This cover closes the inner side of the right hip drive and guides the knee's cables across the hip axis: two of 3.2 mm and one of 2.4, side by side.

Datum: hip axis and housing's inner face; x forward, y up, heights toward the wearer.
- Driver board: 95 wide, y 63 to 151, face at height 8.6. M3 threads behind it at x ±43.5, y 96.
- Outer cover: 100 wide, top sloping from y 156 (rear) to 188 (front); M3 insert at x 42, y 160, height 0.
- Cables enter from above, within x ±39.
- The thigh's cable saddle turns from 25° back to 100° forward. Its floor is at height 14. Its channel starts 20 from the axis, straight down in standing. Its walls, and a rim at radius 41.5 to 44.5, reach 17.7. Beyond radius 51 it fills the height.
- At 100° the thigh link reaches y 70 at x 50.

The wearer leans on it; stay below height 22. 50 a year.

The cables must bend at the axis without being pinched or dragged. The cover is printed in PA12, since its channels and single hand would make a costly mould.

Over the board it is a tray with 2 mm walls and a V-shaped lower edge, which is at y 86 at the sides and so clears the raised thigh. Two countersunk M3 and one sunk cap screw hold it. The top wall is open where the cables enter.

A round apron of radius 50 reaches down over the axis, at height 18 to 20. A channel 10 wide leads the cables in at 55° above the horizontal, about opposite the middle of the thigh's swing, so they bend about equally both ways. They turn in a free room of radius 20.

The apron's walls end 0.3 above the saddle's floor, while the thickest cable has 0.8 to spare. When the wearer leans on it, the walls touch first. A rim at radius 45.5 to 49.5 props the edge outside the saddle's own rim.

The model, in CadQuery:

```python
"""Hip cover A, for the right hip. X is forward and Y up from the hip axis, but Z points away from the wearer, with the housing's inner face at z = 13: a height in the brief is 13 - z.

The knee's loom runs down between the board and the cover's face, and along the apron's channel. The apron's walls stand on the saddle before its roof can touch the loom.
"""

import math
import cadquery as cq

HIP_HALF_WIDTH = 188  # middle of the waist to the thigh link's inner face, z = 0
SLANT = math.tan(math.radians(18))  # of the covers' tops and the sleeves' ends
MODULE_R, MODULE_LOW = 50, 156  # round end; height of the slanted top at its low side
COVER_WALL = 2
INNER_APEX, INNER_SLOPE = 58, 0.56  # the inner cover's V clears the link at full flexion
HIP_COVER_Z, APRON_NECK, APRON_GAP, SADDLE_FLOOR = -7, (-24, 34), 0.3, 1
BEND_ROOM_R, BEND_ROOM_WALL = 20, (-35, 115)  # the loom bends in this room round the axis; its wall stands where the saddle's channel never comes
APRON_WAY_X, APRON_WAY_ANGLE = 24, 55  # the loom enters that room opposite the middle of the hip's range
APRON_RIM = (47.5, (-72, 121), 4)
HOUSING_IN = 13
HOUSING_END = 152
BOARD_Z = 4.4
COVER_SCREWS = [(x, 96) for x in (-43.5, 43.5)]
HOOD_POST = (42, 160)
GROOVE_W = 10
WEB_T = 2
BACK_HALF = 172
BACK_T = 14
LINING_Z, LINING_T = BACK_HALF + BACK_T / 2 + WEB_T - HIP_HALF_WIDTH, 2.5
SCREW_D, SCREW_HOLE = 3, 3.4


def polar(r, angle, centre=(0, 0)):
    return centre[0] + r * math.cos(math.radians(angle)), centre[1] + r * math.sin(math.radians(angle))


def level(z):
    return cq.Workplane("XY", origin=(0, 0, z))


def arc_band(plane, r, angles, width):
    """A round-ended band on a circle, between two angles."""
    first, last = angles
    middle, half = (first + last) / 2, width / 2
    return (
        plane.moveTo(*polar(r + half, first))
        .threePointArc(polar(r + half, middle), polar(r + half, last))
        .threePointArc(polar(half, last + 90, polar(r, last)), polar(r - half, last))
        .threePointArc(polar(r - half, middle), polar(r - half, first))
        .threePointArc(polar(half, first - 90, polar(r, first)), polar(r + half, first))
        .close()
    )


def module_top(x):
    return MODULE_LOW + (x + MODULE_R) * SLANT


def inner_block(start, inset=0):
    """The inner cover's outline, from this height to the housing."""
    x, apex = MODULE_R - inset, INNER_APEX + 1.15 * inset
    tops = [module_top(side * x) - 1.05 * inset for side in (1, -1)]
    corners = [
        (0, apex, 20 - inset),
        (x, apex + x * INNER_SLOPE, 8 - inset),
        (x, tops[0], 6.5 - inset),
        (-x, tops[1], 6.5 - inset),
        (-x, apex + x * INNER_SLOPE, 8 - inset),
    ]
    block = level(start).polyline([c[:2] for c in corners]).close().extrude(HOUSING_IN - start)
    for cx, cy, r in corners:
        corner = cq.selectors.NearestToPointSelector((cx, cy, (start + HOUSING_IN) / 2))
        block = block.edges("|Z").edges(corner).fillet(r)
    return block


LOOM_GAP = (-39, 39)  # where the looms pass from the side arm's lining into the hip's cover


def inner_shell(face):
    """The cover over the driver board, with its outer face at this height."""
    gap_z = LINING_Z + LINING_T
    loom_gap = cq.Workplane("XY", origin=(LOOM_GAP[0], HOUSING_END + 2, gap_z)).box(
        LOOM_GAP[1] - LOOM_GAP[0], 200 - HOUSING_END - 2, HOUSING_IN - gap_z, centered=False
    )
    cover = (
        inner_block(face)
        .faces("<Z")
        .edges()
        .fillet(1.5)
        .cut(inner_block(face + COVER_WALL, COVER_WALL))
        .cut(loom_gap)
        .union(level(face + 1).pushPoints(COVER_SCREWS).circle(7.5 / 2).extrude(BOARD_Z - face - 1))
        .union(level(face + 1).pushPoints([HOOD_POST]).circle(8.5 / 2).extrude(HOUSING_IN - face - 1))
    )
    # seen from outside, the plane's y points down
    outside = cq.Workplane(cq.Plane(origin=(0, 0, face), xDir=(1, 0, 0), normal=(0, 0, -1)))
    cover = (
        cover.copyWorkplane(outside)
        .pushPoints([(x, -y) for x, y in COVER_SCREWS])
        .cskHole(SCREW_HOLE, 2 * 1.12 * SCREW_D, 90, depth=BOARD_Z - face)
    )
    return (
        cover.copyWorkplane(outside)
        .pushPoints([(HOOD_POST[0], -HOOD_POST[1])])
        .cboreHole(SCREW_HOLE, 6.2, HOUSING_IN - 3 - face, depth=HOUSING_IN - face)
    )


APRON_ROOF, CHANNEL_W = HIP_COVER_Z + COVER_WALL, GROOVE_W + 2 * COVER_WALL
APRON_WAY_TOP, APRON_WAY_R = 76, 25


def groove(top, width):
    """A round-ended groove along the loom's way, from this height down to the hip axis."""
    x, half, turn = APRON_WAY_X, width / 2, APRON_WAY_ANGLE - 90
    bend = (
        x - APRON_WAY_R,
        x * math.tan(math.radians(APRON_WAY_ANGLE)) + APRON_WAY_R * math.tan(math.radians(-turn / 2)),
    )
    outer, inner = APRON_WAY_R + half, APRON_WAY_R - half
    return (
        level(APRON_ROOF)
        .moveTo(x + half, top)
        .lineTo(x + half, bend[1])
        .threePointArc(polar(outer, turn / 2, bend), polar(outer, turn, bend))
        .lineTo(*polar(half, turn))
        .threePointArc(polar(half, turn - 90), polar(half, turn + 180))
        .lineTo(*polar(inner, turn, bend))
        .threePointArc(polar(inner, turn / 2, bend), (x - half, bend[1]))
        .lineTo(x - half, top)
        .threePointArc((x, top + half), (x + half, top))
        .close()
    )


neck = cq.Workplane("XY", origin=(-APRON_NECK[1], 0, HIP_COVER_Z)).box(
    APRON_NECK[1] - APRON_NECK[0], INNER_APEX + 22, COVER_WALL, centered=False
)
apron = (
    level(HIP_COVER_Z)
    .circle(MODULE_R)
    .extrude(COVER_WALL)
    .union(neck)
    .faces("<Z")
    .edges()
    .chamfer(0.8)
)

# the walls and the loom's way are drawn for the left hip, then mirrored
wall_h = -SADDLE_FLOOR - APRON_GAP - APRON_ROOF
square_end = cq.Workplane("XY", origin=(0, APRON_WAY_TOP + 3, APRON_ROOF)).box(
    MODULE_R, 100 - APRON_WAY_TOP - 3, wall_h, centered=False
)
walls = (
    groove(APRON_WAY_TOP, CHANNEL_W)
    .extrude(wall_h)
    .cut(square_end)  # they end square, inside the cover
    .union(arc_band(level(APRON_ROOF), BEND_ROOM_R + COVER_WALL / 2, BEND_ROOM_WALL, COVER_WALL + 0.4).extrude(wall_h))
    .union(arc_band(level(APRON_ROOF), *APRON_RIM).extrude(wall_h))
    .cut(level(APRON_ROOF).circle(BEND_ROOM_R).extrude(wall_h))
)
loom_way = groove(90, GROOVE_W).extrude(-APRON_ROOF)

result = (
    apron.union(inner_shell(HIP_COVER_Z))
    .union(walls.mirror("YZ"))
    .cut(loom_way.mirror("YZ"))
)
```
